This gear turns a toy motor's drive through a right angle and passes it on. Heights are along its own axis, from the plane that holds the motor's axis.
- Driver: 8-tooth pinion, module 0.3, 20°, tip radius 1.59 mm, root radius 0.92 mm, lying 2.6 to 4.35 mm from this axis. It must turn this gear at 3 to 1.
- Driven: 34-tooth spur wheel, module 0.3, 20°, profile shift -0.3 (tip radius 5.28 mm, root radius 4.64 mm), teeth thinned by 0.06 mm for backlash, at heights 2.85 to 3.95 mm, centres 6.27 mm apart, at 4.25 to 1.
- Pin: 1.0 mm, fixed. A 1.7 mm head stands at height 5.40, and a 2.1 mm nose at 1.20.
- Above height 4.4, stay within 2.4 mm radius.
- Stall torque 1.2 mN m, both ways; 8,300 rpm; greased.
- 200,000 a year.

The two ratios fix 24 face teeth and an 8-tooth step. Making both in one nylon moulding keeps them in line and saves a joint.

A face tooth's pressure angle grows with radius. Inside 3.38 mm the pinion has no involute to meet, and by 4.05 mm the tooth tip is only 0.1 mm wide. The teeth therefore run from 3.5 to 4.05 mm.

Meshing pushes the gear away from the pinion. The step's teeth continue past the spur wheel to height 5.37, so that the core inside their roots bears on the pin's head, with 0.03 mm to spare. At 1.59 mm radius they stay well inside the room there.

The bore is 1.05 mm on the 1 mm pin. A 3.8 mm hub reaches down to height 1.25. It is wider than the nose it faces, so the mould's gate can sit on the hub outside the running face.

The part in CadQuery (millimetres):

```python
"""Crown gear."""

import math
import cadquery as cq

MODULE, PRESSURE_ANGLE, SHIFT, BACKLASH, CROWN_BACKLASH = 0.3, 20, 0.3, 0.06, 0.09
PINION_TEETH = 8
CROWN_TEETH = 24
STEP_TEETH = 8
GEAR_BORE_D = 1.05
SHORT_PIN = 7.8
HUB_D = 3.8
CROWN_HUB_Y = 1.25
CROWN_TIP_Y = 1.02
CROWN_ROOT_Y = 1.7
CROWN_BACK_Y = 2.5
CROWN_RADII, CROWN_FLOAT = (3.5, 4.05), 0.03  # the pin's head takes the teeth's thrust; it is pressed home on a shim
CROWN_BOSS_Y = 2.4


def pitch_r(teeth):
    return MODULE * teeth / 2


def polar(r, degrees):
    return r * math.cos(math.radians(degrees)), r * math.sin(math.radians(degrees))


CROWN_END_Y = SHORT_PIN - CROWN_BOSS_Y - CROWN_FLOAT


def involute(angle):
    return math.tan(angle) - angle


def tooth_angle(teeth, r):
    """Half the angle that a tooth fills at radius r, in radians. Pinions are shifted out; wheels are shifted in, and bear the backlash."""
    pressure = math.radians(PRESSURE_ANGLE)
    more = 2 * MODULE * SHIFT * math.tan(pressure)
    thick = MODULE * math.pi / 2 + (more if teeth < 12 else -more - BACKLASH)
    base = pitch_r(teeth) * math.cos(pressure)
    return thick / (2 * pitch_r(teeth)) + involute(pressure) - involute(math.acos(min(base / r, 1)))


def gear_outline(teeth, z):
    """Involute teeth, the first one on +x. Wheels have their tips shortened, to clear the pinions' roots."""
    shift, addendum = (SHIFT, 1) if teeth < 12 else (-SHIFT, 0.9)
    root, tip = (pitch_r(teeth) + MODULE * (shift + height) for height in (-1.25, addendum))
    start = max(root, pitch_r(teeth) * math.cos(math.radians(PRESSURE_ANGLE)))
    flank = [(r, math.degrees(tooth_angle(teeth, r))) for r in (start, (start + tip) / 2, tip)]
    (_, foot), (middle_r, middle_half), (_, tip_half) = flank
    step = 360 / teeth
    outline = cq.Workplane("XY", origin=(0, 0, z)).moveTo(*polar(root, -foot))
    for middle in (k * step for k in range(teeth)):
        if start > root:
            outline = outline.lineTo(*polar(start, middle - foot))
        outline = (
            outline.threePointArc(polar(middle_r, middle - middle_half), polar(tip, middle - tip_half))
            .threePointArc(polar(tip, middle), polar(tip, middle + tip_half))
            .threePointArc(polar(middle_r, middle + middle_half), polar(start, middle + foot))
        )
        if start > root:
            outline = outline.lineTo(*polar(root, middle + foot))
        outline = outline.threePointArc(polar(root, middle + step / 2), polar(root, middle + step - foot))
    return outline.close()


def crown_tooth_section(r):
    """A face gear's tooth is a rack whose pressure angle grows with the radius."""
    rolling = r * PINION_TEETH / CROWN_TEETH
    slope = math.tan(math.acos(pitch_r(PINION_TEETH) * math.cos(math.radians(PRESSURE_ANGLE)) / rolling))
    half = math.pi * r / CROWN_TEETH - rolling * tooth_angle(PINION_TEETH, rolling) - CROWN_BACKLASH / 2
    tip, root = (half + (y - rolling) * slope for y in (CROWN_TIP_Y, CROWN_ROOT_Y))
    return cq.Wire.makePolygon(
        [
            cq.Vector(r, -tip, CROWN_TIP_Y),
            cq.Vector(r, tip, CROWN_TIP_Y),
            cq.Vector(r, root, CROWN_ROOT_Y),
            cq.Vector(r, -root, CROWN_ROOT_Y),
        ],
        close=True,
    )


inner, outer = CROWN_RADII
tooth = cq.Solid.makeLoft([crown_tooth_section(inner + (outer - inner) * k / 3) for k in range(4)], True)
teeth = cq.Workplane("XY").polarArray(0, 0, 360, CROWN_TEETH).eachpoint(lambda loc: tooth.moved(loc))
hub = cq.Workplane("XY", origin=(0, 0, CROWN_HUB_Y)).circle(HUB_D / 2).extrude(CROWN_ROOT_Y - CROWN_HUB_Y)
pinion = gear_outline(STEP_TEETH, CROWN_BACK_Y).extrude(CROWN_END_Y - CROWN_BACK_Y)

gear = (
    cq.Workplane("XY", origin=(0, 0, CROWN_ROOT_Y))
    .circle(outer + 0.05)
    .extrude(CROWN_BACK_Y - CROWN_ROOT_Y)
    .union(teeth)
    .union(hub)
    .union(pinion)
    .faces(">Z")
    .workplane()
    .hole(GEAR_BORE_D)
)

# lead-in at the bore's mouth
result = gear.edges(cq.selectors.NearestToPointSelector((0, 0, CROWN_END_Y))).chamfer(0.1)
```
